Lower shell of a wired hand control for a ball launcher, held in one hand and sometimes dropped. 3,000 a year.

Datum: the centre of the box's underside; x across, y along, z up.
- Upper shell: meets this one at z = 11, outline 57 × 110 mm with 5 mm corners, inside faces at x = ±26.5. Its four screw bosses come down to z = 17.4 at (±19.5, ±46), with pilots for 2.9 × 9.5 mm screws.
- Circuit board: 51 × 101 × 1.6 mm, underside at z = 15.8, with 3.2 mm holes at the same four points. It is clamped between the shells.
- Keys on the board: four at x = 10.5, y = ±8 and ±21, and one at (0, 37.5). Allow for a thumb pushing with 20 N.
- Cable: a moulded relief with a 7 mm neck at the y = 55 end, centred at z = 11.

The screws should not show from above.

A shell that gets dropped wants a tough plastic, so it is ABS, moulded with 2 mm walls and rounded lower edges that sit well in the hand.

Four hollow posts rise to the board at z = 15.8. The screws go in from below and seat at z = 13.8. They pass through 2 mm of plastic and the board, and about 6 mm of thread is left for the upper shell. One set of screws therefore closes the box and clamps the board. The 6.4 mm wells also keep the posts' walls at about 1.6 mm.

A thumb would bend the board between those corners, so two more posts stand near the keys, at (10.5, 0) and (0, 28). They are cored, so the underside doesn't sink.

Six ribs along the sides stand 2.5 mm above the seam and locate the upper shell with 0.1 mm of play. Half of the cable's 7 mm seat is cut into the end wall at the seam, so the relief is laid in and trapped when the box closes.

CAD program (build123d, mm):

```python
"""Box bottom."""

from math import radians, tan
from build123d import *

DRAFT = 1
RIB_DRAFT = 0.6
BOX = (57, 110, 26)
BOX_SPLIT = 11
BOX_WALL = 2
BOX_SCREWS = [(x, y) for x in (-19.5, 19.5) for y in (-46, 46)]
KEY_BOARD_Z = 15.8
KEYS = [(10.5, y) for y in (21, 8, -8, -21)]
RELIEF_D = 7


def prism(sketch, z0, z1, angle=DRAFT):
    """A sketch raised from z0 to z1, narrowing toward z1 by the draft angle."""
    with BuildPart() as solid:
        extrude(Pos(0, 0, z0) * sketch, abs(z1 - z0), dir=(0, 0, z1 - z0))
        if angle:
            sides = solid.faces().filter_by(lambda face: abs(face.normal_at().Z) < 0.01)
            draft(sides, Plane((0, 0, z0), z_dir=(0, 0, z1 - z0)), angle)
    return solid.part


def oblong(x0, x1, y0, y1, r=0):
    with BuildSketch() as sketch:
        with Locations(((x0 + x1) / 2, (y0 + y1) / 2)):
            RectangleRounded(x1 - x0, y1 - y0, r) if r else Rectangle(x1 - x0, y1 - y0)
    return sketch.sketch


def outline(points):
    """A closed outline through (x, y) or (x, y, corner radius)."""
    with BuildSketch() as sketch:
        with BuildLine():
            Polyline([p[:2] for p in points], close=True)
        make_face()
        for x, y, r in (p for p in points if len(p) > 2):
            fillet(sketch.vertices().sort_by_distance((x, y, 0))[0], r)
    return sketch.sketch


def turned(profile):
    """A profile of (radius, z) or (radius, z, corner radius) revolved about z."""
    with BuildPart() as solid:
        revolve(Plane.XZ * outline(profile), Axis.Z)
    return solid.part


def cone(d, z0, z1, angle=RIB_DRAFT):
    r = d / 2 - abs(z1 - z0) * tan(radians(angle))
    return turned([(0, z0), (d / 2, z0), (r, z1), (0, z1)])


def raised(sketch, z0, z1, angle=DRAFT, mode=Mode.ADD, on=Plane.XY):
    add(on.location * prism(sketch, z0, z1, angle), mode=mode)


def bosses(d, z0, z1, at=((0, 0),), angle=RIB_DRAFT, mode=Mode.ADD, on=Plane.XY):
    """Round bosses, d across at z0 and narrowing toward z1."""
    boss = cone(d, z0, z1, angle)
    add([on.location * Pos(x, y) * boss for x, y in at], mode=mode)


def holes(d, z0, z1, at=((0, 0),), angle=0, on=Plane.XY):
    bosses(d, z0, z1, at, angle, Mode.SUBTRACT, on)


def rounded_bottom(solid, r):
    with BuildPart() as body:
        add(solid)
        fillet(body.faces().sort_by(Axis.Z)[0].edges(), r)
    return body.part


ALONG_Y = Plane.XZ  # sketch (x, z), depth -y


def box_plan(grow):
    return oblong(-BOX[0] / 2 - grow, BOX[0] / 2 + grow, -BOX[1] / 2 - grow, BOX[1] / 2 + grow, 5 + grow)


def relief_notch():
    return ALONG_Y.location * Pos(0, BOX_SPLIT) * cone(RELIEF_D, -BOX[1] / 2 + 4, -BOX[1] / 2 - 1, 0)


BOX_SCREW_Z = KEY_BOARD_Z - 2

with BuildPart() as shell:
    add(rounded_bottom(prism(box_plan(0), BOX_SPLIT, 0), 3))
    add(rounded_bottom(prism(box_plan(-BOX_WALL), BOX_SPLIT, BOX_WALL), 1), mode=Mode.SUBTRACT)
    add(relief_notch(), mode=Mode.SUBTRACT)
    for side in (-1, 1):  # ribs that locate the top
        for y in (-30, 0, 30):
            x = side * (BOX[0] / 2 - BOX_WALL - 1.1)
            raised(oblong(x - 1.4, x + 1.4, y - 0.85, y + 0.85), BOX_WALL, BOX_SPLIT, RIB_DRAFT)
            raised(oblong(x - 1, x + 1, y - 0.7, y + 0.7), BOX_SPLIT, BOX_SPLIT + 2.5, 3)
    bosses(9.6, BOX_WALL, KEY_BOARD_Z, BOX_SCREWS)
    holes(6.4, 0, BOX_SCREW_Z, BOX_SCREWS, RIB_DRAFT)
    holes(3.2, BOX_SCREW_Z, KEY_BOARD_Z, BOX_SCREWS)
    bosses(5, BOX_WALL, KEY_BOARD_Z, [(KEYS[0][0], 0), (0, 28)])  # posts under the board, between the keys
    holes(2.5, KEY_BOARD_Z, BOX_WALL, [(KEYS[0][0], 0), (0, 28)], RIB_DRAFT)

result = shell.part
```
